The crankshaft drives three plungers of a 138 bar water pump at 1,550 rpm, in oil. Take z along its axis from the middle rod, positive towards the pulley.

- Connecting rods: aluminium, running directly on the shaft, at z = −40, 0 and 40. They are 20 mm wide with 30.06 mm bores. Stroke 17 mm, 120° apart.
- Taper bearings: 25 mm bore, 16.25 wide, pressed on, with inner faces at z = ±58. The inner ring's face there is 38 mm across.
- A 25 mm lip seal runs at z = 76 to 83. The far end is closed off at z = −76.
- Pulley: bore 24.02, from z = 104 to 168, with a parallel key 8 × 7 × 40.
- The shaft is fitted through a 62 mm bore.

Each rod pushes with up to 2.44 kN. The torque is 23 N·m, and the belts pull 1,000 N at z = 146. Yearly need: 2,000.

With a throw of only 8.5 mm, 30 mm pins reach 23.5 mm from the axis. The whole crank therefore fits inside a 50 mm round, passes the 62 mm bore and can be turned from 42CrMo4 bar without a forging die.

Neighbouring pins overlap by 15 mm, which keeps the shaft stiff. The middle rod bends it by 2,440 × 132/4 = 81 N·m. For part of each turn an outer rod, 26 mm inside its bearing, pushes too and adds 2,440 × 26/2 = 32 N·m. Together that is 113 N·m, about 46 MPa at the pin's undercut. The belts' pull, 80 mm outside the bearing, gives about 54 MPa at the journal's undercut.

The pins are 22 mm wide, 2 mm more than the rods. Aluminium runs on them, so pins and journals are induction-hardened and ground. Round undercuts of 1 mm radius at the shoulders let the wheel run out. A 32 mm step meets each bearing's inner ring only.

The journal carries on under the seal, then drops to 24 mm, so the pulley slides over freely. The keyway is 4 mm deep. Centre holes at both ends carry the shaft for turning and grinding the journals. For the pins it is clamped by its ends in fixtures set 8.5 mm off centre, and indexed by 120° from pin to pin.

The part in OpenSCAD (millimetres):

```openscad
// Crankshaft.

$fn = 96;

SIDES = [-1, 1];
SHOULDER = 78;
PUMP_X = 182;
BORES = [-40, 0, 40];
PHASES = [120, 0, 240];
THROW = 8.5;
PIN_D = 30;
PIN_W = 22;
WEB_D = 50;
WEB_END = 58;
JOURNAL = 25;
SHAFT_D = 24;
SHAFT_TAIL = 74;
SHAFT_STEP = PUMP_X - SHOULDER;
SHAFT_TIP = 154;
KEY_W = 8;
KEY_DEEP = 4;
KEY_L = 40;
KEY_AT = 129;
UNDERCUT_R = 1;
UNDERCUT = 0.8;

function polar(r, angle) = [r * cos(angle), r * sin(angle)];

// Profile of a pair of round undercuts in a pin or journal of diameter d, centred at z on either side of the origin.
module undercuts(d, z) {
    for (s = SIDES)
        translate([(d - UNDERCUT) / 2 + UNDERCUT_R, s * z]) {
            circle(r = UNDERCUT_R, $fn = 24);
            translate([0, -UNDERCUT_R])
                square([WEB_D, 2 * UNDERCUT_R]);
        }
}

// The turned outline of each end, as [diameter, z] from its centre hole to the web.
journal = JOURNAL + 0.02;
shaft = SHAFT_D - 0.01;
centre_d = 6 * tan(30);  // centre holes, 3 deep
web = [[journal, WEB_END], [32, WEB_END], [32, WEB_END - 1.5], [WEB_D, WEB_END - 1.5]];
nose = concat(
    [[0, SHAFT_TIP - 3], [centre_d, SHAFT_TIP], [shaft - 2, SHAFT_TIP], [shaft, SHAFT_TIP - 1],
     [shaft, SHAFT_STEP], [journal, SHAFT_STEP - 2]],
    web
);
tail = concat(
    [[0, SHAFT_TAIL - 3], [centre_d, SHAFT_TAIL], [journal - 2, SHAFT_TAIL], [journal, SHAFT_TAIL - 1]],
    web
);

CRANK_PINS = [for (i = [0 : len(BORES) - 1]) concat(polar(THROW, 90 - PHASES[i]), -BORES[i])];  // z points to the pulley

module turned_shaft() {
    rotate_extrude()
        difference() {
            polygon(concat(
                [for (p = nose) [p[0] / 2, p[1]]],
                [for (i = [len(tail) - 1 : -1 : 0]) [tail[i][0] / 2, -tail[i][1]]]
            ));
            undercuts(JOURNAL, WEB_END + UNDERCUT_R);
        }
}

// The space around a crank pin, between its webs.
module gap() {
    rotate_extrude() {
        translate([PIN_D / 2, -PIN_W / 2 + UNDERCUT_R])
            square([WEB_D, PIN_W - 2 * UNDERCUT_R]);
        undercuts(PIN_D, PIN_W / 2 - UNDERCUT_R);
    }
}

// for a DIN 6885 key 8 x 7
module keyway() {
    translate([SHAFT_D / 2 - KEY_DEEP, 0, KEY_AT])
        rotate([90, 0, 90])
            linear_extrude(height = SHAFT_D / 2 + KEY_DEEP)
                hull()
                    for (s = SIDES)
                        translate([0, s * (KEY_L - KEY_W) / 2])
                            circle(d = KEY_W);
}

difference() {
    turned_shaft();
    for (pin = CRANK_PINS)
        translate(pin)
            gap();
    keyway();
}
```
